- Job: the load-carrying board of a 44.5 g quadcopter. It joins the motors, legs and electronics.
- Datum: board centre, x right, y forward.
- Motors at (±42, ±42), each in a rubber grommet made for a 9.5 mm hole in a 1.6 mm panel. Propellers turn above.
- Under each motor, an upright leg 1.6 mm thick, in line with the board's centre. Its two prongs pass up through the board from 8.25 mm either side of the motor axis, and hook inward. The leg is also soldered to lands under the arm.
- Sixteen 0.5 mm square pins pass through: x = ±12.5, y = -11.6 to 2.4, pitch 2.
- Battery lead: two 22 AWG cores, bent down through the board and soldered at x = -14.1, y = 8.1 (plus) and 10.2 (minus).
- Radio module 18 mm wide, y = 2.3 to -28.7; its last 6 mm, the antenna, needs free air.
- USB mouth at x = 22.4. Ribbon socket at the front, its housing out to y = 21.5, for a camera whose clip takes hooks 17.6 mm over both.
- Load: 10 N up at any one motor.
- 5,000 a year.

The part has to carry circuits and a 10 N blow at 59.4 mm from its centre, so I make it as a routed FR4 circuit board, 1.6 mm thick to suit the grommets.

The body is 44.5 mm square. That reaches the USB and ribbon sockets, and leaves 6.5 mm of the module overhanging the tail. Two hooks at the nose take the camera.

Four diagonal arms taper from 8.4 to 5.8 mm and end in eyes of 13.4 mm round the 9.5 mm holes. A tapered slot lightens each arm and opens it to the downwash. Its narrow end, 1.75 mm wide, takes the leg's inner prong; a fork beyond the eye takes the outer one. Both stand close to the leg's faces and keep it upright.

Two rails of 2.1 mm remain beside the slot's wide end: 10 x 28.5 / (4.2 x 1.6²/6) = 160 MPa, against about 400 for FR4 along its weave, and less on the diagonal. Inside corners have at least the router's 0.5 mm radius. Pin holes are 0.9 mm, to clear the pins' 0.71 mm diagonal.

The part in build123d (millimetres):

```python
"""Frame board."""

import math
from build123d import *

MOTOR_SQUARE = 84
ARM_R = MOTOR_SQUARE / math.sqrt(2)
ARM_ANGLES = (45, -45, -135, 135)
BOARD_T = 1.6
ROUTER_R = 0.5
BODY = 44.5
ARM_ROOT_HALF, ARM_END_HALF = 4.2, 2.9
EYE_OUTER = 13.4
EYE_BORE = 9.5
TAB_SHOULDER, TAB_TIP, TAB_TIP_HALF = 8.4, 10.2, 2.1  # from the motor's axis
SLOT_START, SLOT_ROOT_W = 29, 3.8
NOTCH_W, NOTCH_END, NOTCH_STRAIGHT = BOARD_T + 0.15, 8, 11.5  # ends from the motor's axis; its walls keep the leg upright
LAND_HOLE_D, LAND_HOLE = 0.4, (7.3, 1.8)  # from the motor's axis; a plated hole ties each pair of the legs' lands together
HOOK_IN, HOOK_STEM, HOOK_OUT, HOOK_HIGH, HOOK_HEAD = 5.1, 7.3, 8.8, 3.2, 1.6
FIXING_D, FIXINGS = 2.2, ((12.7, 12.4), (-17, -2.3))  # M2 clearance
LEAD_HOLE_D, LEAD_HOLE_R, LEAD_PITCH = 0.7, 24.3, 1.5  # left open, for a motor with bare leads
BATTERY_PADS_X, BATTERY_MINUS_Y, BATTERY_PLUS_Y = -14.1, 10.2, 8.1
BATTERY_HOLE_D = 1  # each core is bent down through its pad
HOLDER_Y = -4.6
ROW_GAP, PIN_PITCH, PIN_COUNT, PIN_HOLE_D = 25, 2, 8, 0.9
ROW_XS = (-ROW_GAP / 2, ROW_GAP / 2)
PIN_YS = [(k - (PIN_COUNT - 1) / 2) * PIN_PITCH for k in range(PIN_COUNT)]


def on_arm(angle, r, t=0.0):
    """The point r along an arm and t to the left of it."""
    c, s = math.cos(math.radians(angle)), math.sin(math.radians(angle))
    return r * c - t * s, r * s + t * c


def rounded_outline(corners):
    """A face through the corners (x, y, radius)."""
    with BuildSketch() as outline:
        with BuildLine():
            Polyline(*[corner[:2] for corner in corners], close=True)
        make_face()
        for x, y, radius in corners:
            if radius:
                fillet(outline.vertices().sort_by_distance((x, y, 0))[0], radius)
    return outline.sketch


def both_sides(corners):
    """Corners on the right of the y axis, followed by their mirror images."""
    return [*corners, *[(-x, y, radius) for x, y, radius in reversed(corners)]]


def arm_slot():
    """The tapered slot of an arm along +x. Its narrow end takes the leg's inner prong."""
    centre, straight, end = SLOT_START + SLOT_ROOT_W / 2, ARM_R - NOTCH_STRAIGHT, ARM_R - NOTCH_END
    with BuildSketch() as slot:
        with BuildLine():
            Polyline((centre, SLOT_ROOT_W / 2), (straight, NOTCH_W / 2), (end, NOTCH_W / 2), (end, -NOTCH_W / 2), (straight, -NOTCH_W / 2), (centre, -SLOT_ROOT_W / 2))
            ThreePointArc((centre, -SLOT_ROOT_W / 2), (SLOT_START, 0), (centre, SLOT_ROOT_W / 2))
        make_face()
        fillet(slot.vertices().group_by(Axis.X)[-1], ROUTER_R)
    return slot.sketch


def arm_outline():
    """An arm along +x, with its eye and the forked tab for the leg's outer prong."""
    root = BODY / math.sqrt(2) - ARM_ROOT_HALF
    side = [(root, ARM_ROOT_HALF, 0), (ARM_R - EYE_OUTER / 2, ARM_END_HALF, 0), (ARM_R + TAB_SHOULDER, ARM_END_HALF, 0),
            (ARM_R + TAB_TIP, TAB_TIP_HALF, 0), (ARM_R + TAB_TIP, NOTCH_W / 2, 0), (ARM_R + NOTCH_END, NOTCH_W / 2, ROUTER_R)]
    strip, slot = rounded_outline([*side, *[(x, -y, radius) for x, y, radius in reversed(side)]]), arm_slot()
    with BuildSketch() as arm:
        add(strip)
        with Locations((ARM_R, 0)):
            Circle(EYE_OUTER / 2)
        fillet([v for v in arm.vertices() if abs(math.hypot(v.X - ARM_R, v.Y) - EYE_OUTER / 2) < 1e-4], ROUTER_R)
        with Locations((ARM_R, 0)):
            Circle(EYE_BORE / 2, mode=Mode.SUBTRACT)
        add(slot, mode=Mode.SUBTRACT)
    return arm.sketch


def frame_outline():
    """The routed shape of the frame: a square with two camera hooks at the nose, and four arms."""
    half = BODY / 2
    top, chin = half + HOOK_HIGH, half + HOOK_HIGH - HOOK_HEAD
    body = rounded_outline(both_sides([
        (half, -half, 0), (half, half, 0), (HOOK_STEM, half, 0.7), (HOOK_STEM, chin, 0.7), (HOOK_OUT, chin, 0),
        (HOOK_OUT, top, 0), (HOOK_IN, top, 1), (HOOK_IN, half, 0.7)]))
    arm, slot = arm_outline(), arm_slot()
    with BuildSketch() as frame:
        add(body)
        with PolarLocations(0, 4, ARM_ANGLES[0]):
            add(arm)
            add(slot, mode=Mode.SUBTRACT)
        fillet([v for v in frame.vertices() if abs(abs(v.X) + abs(v.Y) - BODY + ARM_ROOT_HALF * math.sqrt(2)) < 1e-4], 2)
    return frame.sketch


outline = frame_outline()
with BuildPart() as board:
    extrude(outline, BOARD_T, dir=(0, 0, 1))
    with Locations(*FIXINGS):
        Hole(FIXING_D / 2)
    with Locations(*[(x, HOLDER_Y + y) for x in ROW_XS for y in PIN_YS]):  # the pins pass through the board
        Hole(PIN_HOLE_D / 2)
    with Locations(*[on_arm(angle, LEAD_HOLE_R, side * LEAD_PITCH / 2) for angle in ARM_ANGLES for side in (1, -1)]):
        Hole(LEAD_HOLE_D / 2)
    with Locations((BATTERY_PADS_X, BATTERY_PLUS_Y), (BATTERY_PADS_X, BATTERY_MINUS_Y)):
        Hole(BATTERY_HOLE_D / 2)
    with Locations(*[on_arm(angle, ARM_R + side * LAND_HOLE[0], side * LAND_HOLE[1]) for angle in ARM_ANGLES for side in (1, -1)]):
        Hole(LAND_HOLE_D / 2)

result = board.part
```
